A pump cable runs down the sloping back of a drone's spray tank and must not flap in the rotors' wind.
- Datum: the tank's flat wall under the clip, with x along the cable.
- The tank is blow-moulded HDPE with a 2 mm wall that must not be pierced.
- The cable is round, 4 mm across, and its axis runs 5.6 mm above the wall.
- It should press in and pull out by hand when a pump is changed.
- Vibration, sun, pesticide and daily hosing.
- 20,000 a year.

Since the wall can't be pierced, the clip is welded on, and that settles the material: HDPE, like the tank. It is a small injection moulding.

The base is a 30 x 12 mm plate, 2 mm thick, which gives the weld a broad face on the thin wall. On it stand two parallel fingers, 14 mm long, 2 mm thick and 6.5 mm high. They are 3.5 mm apart at the root and, with the mould's draft, 3.7 mm at the top. At the cable's axis the gap is about 0.4 mm less than the cable, so they pinch it along their length and let go when it is pulled.

A low hollow stud stands on the plate in line with the gap, and the cable passes just above it.

CAD program (CadQuery, mm):

```python
"""Cable clip. Its two fingers pinch a pump's cable."""

import cadquery as cq

DRAFT = 1

clip = cq.Workplane("XY").rect(30, 12).extrude(2).edges("|Z").fillet(3)

fingers = (
    cq.Workplane("XY", origin=(5, 0, 2))
    .rarray(1, 5.5, 1, 2)
    .slot2D(14, 2)
    .extrude(6.5, taper=DRAFT)
)

collar = (
    cq.Workplane("XZ", origin=(-8, 0, 0))
    .polyline([(1.2, 2), (3.3, 2), (2.6, 3.4), (1.3, 3.4)])
    .close()
    .revolve(360, (0, 0, 0), (0, 1, 0))
)

result = clip.union(fingers).union(collar)
```
